A fixed guide carries the cup-shaped piston that reduces a pump's stroke. Its datum is the port block's lapped face, which has an M12 x 1.5 thread 16 mm deep; control oil at up to 280 bar, 350 at peaks, arrives through that thread. The cup has an 18 mm bore, 38.9 mm deep, with a 1 mm lead-in at 45°. At full stroke its open end must stop 6 mm from the block, and it then slides 16 mm away as oil enters. Flow into the cup should be throttled to stop hunting, and in the last half millimetre or so of travel the oil must escape to the case. The guide works in oil at 80 °C, and 3,000 are used each year.

One turned piece can be rod, stop, jet and valve. The rod is 0.03 mm smaller than the cup's bore and seals by that close fit, so I use nitriding steel, ground.

A 6 mm high hexagon, 21 mm across flats, turns the guide in and stops the cup. Its underside seals on the lapped face. Pressure on the 18 mm rod outweighs pressure on the 12 mm thread, so the oil itself seats the guide. The radius at the rod's root is 0.8 mm, less than the cup's lead-in, so the cup reaches the hexagon.

The rod ends 43 mm from the block. That leaves 2 mm to the cup's floor at rest and nearly 19 mm of guidance at full travel. A 5 mm bore carries the oil, and its last 3 mm in the threaded end narrows to a 1.2 mm jet. A 2 mm side hole, 23.5 mm from the block, opens after about 15.5 mm of travel.

The part in build123d (millimetres):

```python
"""Control guide."""

from math import cos, radians, sin
from build123d import *

CUT = Mode.SUBTRACT
BASE = (Align.CENTER, Align.CENTER, Align.MIN)
JOINT_Z = 136
FIT = 0.03
TILT = 17.5
PIVOT_Z = 64
NOSE_Z = -3
NOSE_R = 9
SERVO_Y, HEX_AF, HEX_H, FEED_D, ROOT_R = 53, 21, 6, 5, 0.8  # a cup's lead-in clears the root radius, so that its end stops on the hexagon
STUB_D = 12
STUB_L = 15
CONTROL_D = 18
CROWN = 5
SPILL_D, SPILL_Z = 2, 112.5  # the cup's lead-in uncovers the spill hole just before zero tilt
DAMPER_D = 1.2
DAMPER_L = 3


def nose_face(side, tilt):
    """Z of the flat face that touches the upper (1) or lower (-1) nose of the swashplate."""
    return PIVOT_Z + side * SERVO_Y * sin(radians(tilt)) + NOSE_Z * cos(radians(tilt)) + NOSE_R


COLLAR_Z = JOINT_Z - HEX_H
CONTROL_L = COLLAR_Z - nose_face(1, TILT)


def guide_outlines(d, cup_l):
    """Rod and threaded stub of a guide; z = 0 is the port block's face."""
    r, tip, stub = (d - FIT) / 2, -HEX_H - cup_l + CROWN + 2, STUB_D / 2
    return ([(r - 0.5, tip), (r, tip + 1), (r, -HEX_H - ROOT_R), (r + ROOT_R, -HEX_H, ROOT_R)],
            [(stub - 1.1, 0), (stub - 1.1, 3), (stub, 3), (stub, STUB_L - 1.1), (stub - 1.1, STUB_L)])


def trace(outline):
    for a, b in zip(outline, outline[1:]):
        RadiusArc(a[:2], b[:2], b[2]) if len(b) > 2 else Line(a[:2], b[:2])


def turned(outline, mode=Mode.ADD):
    """Revolves all that lies between the outline and the Z axis."""
    with BuildSketch(Plane.XZ, mode=Mode.PRIVATE) as section:
        with BuildLine():
            trace([(0, outline[0][1]), *outline, (0, outline[-1][1]), (0, outline[0][1])])
        make_face()
    revolve(section.sketch, Axis.Z, mode=mode)


def round_bar(d, z0, z1, mode=Mode.ADD):
    with Locations((0, 0, z0)):
        Cylinder(d / 2, z1 - z0, align=BASE, mode=mode)


def holes(mouths, along, d, depth, thread=0, thread_depth=0):
    """Holes along one way; a tapped length is drawn at the thread's size."""
    with Locations(*[Plane(mouth, z_dir=along) for mouth in mouths]):
        Cylinder(d / 2, depth, align=BASE, mode=CUT)
        if thread:
            Cylinder(thread / 2, thread_depth, align=BASE, mode=CUT)


d = CONTROL_D
cup_l = CONTROL_L
jets = True

with BuildPart() as rod:
    with BuildSketch():
        RegularPolygon(HEX_AF / 2, 6, major_radius=False)
    extrude(amount=-HEX_H)
    for outline in guide_outlines(d, cup_l):
        turned(outline)
    round_bar(FEED_D, -HEX_H - cup_l, STUB_L - DAMPER_L * jets, CUT)
    if jets:
        round_bar(DAMPER_D, 0, STUB_L, CUT)
        holes([(0, 0, SPILL_Z - JOINT_Z)], (0, 1, 0), SPILL_D, d)

result = rod.part
```
